Two inductive limit switches watch a vertical slide that carries a cutting head, and they need a holder.

Measure y up from a line 12 mm above the lower end of the slide's fixed body, and z forward from the body's back. The body's flat side face is 63 mm deep and has M5 threads at y = 100 and 290, z = 45. The moving slide is a 16 mm thick plate whose middle lies at z = 96. Its side edge stands 3 mm further in than the body's face.

At the top of the stroke the slide's upper end is at y = 360. At the bottom its lower end is at y = 35. A switch should trip 2 mm beyond each end. The switches are M12 × 1, 42 mm long and 24 g each. They look at the slide's edge with a gap of 1 mm, set by their own thread and lock nut. The whole unit accelerates at up to 30 m/s².

Both switches can sit on one flat strip, so their distance is fixed by the cutting program and not by whoever fits them. The strip is 3 mm S235, laser cut and zinc plated, with no fold.

It measures 365 × 81 mm and lies against the body's side. Two 5.5 mm holes at y = 100 and 290 take the M5 screws. From there the strip reaches forward past the body to z = 114, over the slide's edge.

The switches stand at y = 33 and 362, z = 96. Each centre is 2 mm beyond the slide's end position, so the end of the slide itself trips the switch and no separate dog is needed. The holes are tapped M12 × 1. That is three turns in 3 mm, enough to set the 1 mm gap before the lock nut takes over. At 30 m/s² a 24 g switch pulls with less than 1 N. Around each switch 12 mm of metal remains.

The part in CadQuery (millimetres):

```python
"""Z sensor strip."""

import cadquery as cq

T3 = 3.04
CLEAR = {3: 3.4, 4: 4.5, 5: 5.5, 6: 6.6, 8: 9, 10: 11, 12: 13.5}
RAIL15_TOP = 28
Z_BODY = (160, 385, 60)
SLIDE = (154, 16)
SLIDE_Z = Z_BODY[2] + RAIL15_TOP
Z_SENSOR_Y = (33, 362)
STRIP_SCREWS = ((100, 290), 45)

level = SLIDE_Z + SLIDE[1] / 2
y0, y1 = Z_SENSOR_Y[0] - 18, Z_SENSOR_Y[1] + 18
z0, z1 = STRIP_SCREWS[1] - 12, level + 18

strip = (
    cq.Workplane("YZ", origin=(0, y0, z0))
    .rect(y1 - y0, z1 - z0, centered=False)
    .extrude(T3)
    .edges("|X")
    .fillet(4)
)
screw_holes = (
    cq.Workplane("YZ")
    .pushPoints([(y, STRIP_SCREWS[1]) for y in STRIP_SCREWS[0]])
    .circle(CLEAR[5] / 2)
    .extrude(T3)
)
sensor_holes = (
    cq.Workplane("YZ")
    .pushPoints([(y, level) for y in Z_SENSOR_Y])
    .circle(12 / 2)
    .extrude(T3)
)

result = strip.cut(screw_holes).cut(sensor_holes)
```
